The wheels of a rail inspection cart hang from box-section rails by long M8 screws, which pass through each rail from top to bottom. Tightened alone, the screws would crush the rail. This part prevents it.

- The rail is welded 6063 tube, 30 mm wide and 60 mm high, with 2.5 mm walls.
- Above it lies a steel washer, 24 mm across, under the screw's head.
- Below it the wheel's hanger, 16 mm thick, bears flat against the rail.
- Each screw is tightened to 18 N m and must stay tight under the jolts of rail joints.
- The part must not shift or fall out when the screw is removed.
- 48 are needed a year.

The screw's force has to pass from washer to hanger without bending the rail's thin walls. So this is a plain sleeve through the full 60 mm, welded in at both ends. It is sawn from 6063-T6 tube, the rail's own alloy. The welds are dressed flush, so that washer and hanger sit flat. Round a plain hole, dressing would take most of the weld away, so the welds need a groove. The rail's designer is asked to countersink its 18 mm holes, above and below, at 90° to 21 mm across, which is 1.5 mm deep in the 2.5 mm wall. The sleeve's own ends stay square, so that its whole ring can bear.

At 18 N m an M8 screw pulls with about 18/(0.2 × 0.008) = 11 kN. The sleeve is 18 mm across with a 4.5 mm wall, which gives 191 mm² and 59 MPa. The hanger is 2 mm narrower than the sleeve, so at that end only 180 mm² bear, at 63 MPa. That matters because welding softens 6063 to a yield near 65 MPa. A 2.5 mm wall on the same diameter would see 92 MPa and settle, and the screw would come loose.

The 9 mm bore is the normal clearance for M8. The 24 mm washer covers the sleeve's end and the weld round it.

The part in build123d (millimetres):

```python
"""Ladder sleeve. Its welds lie in countersinks round the rail's holes, not drawn here, and are dressed flush for the washer and the hanger"""

from build123d import *

TUBE_H = 60
SLEEVE_D, SLEEVE_WALL = 18, 4.5  # welded in where a bolt passes through a tube; with its wide washer it bears an M8 tightened to 18 N m
UP = (0, 0, 1)
ADD, CUT = Mode.ADD, Mode.SUBTRACT


def rod(d, at, way, length, mode=ADD):
    add(Solid.make_cylinder(d / 2, length, Plane(at, z_dir=way)), mode=mode)


def hole(d, at, way, depth):
    rod(d, at, way, depth, CUT)


length = TUBE_H

with BuildPart() as sleeve:
    rod(SLEEVE_D, (0, 0, 0), UP, length)
    hole(SLEEVE_D - 2 * SLEEVE_WALL, (0, 0, 0), UP, length)

result = sleeve.part
```
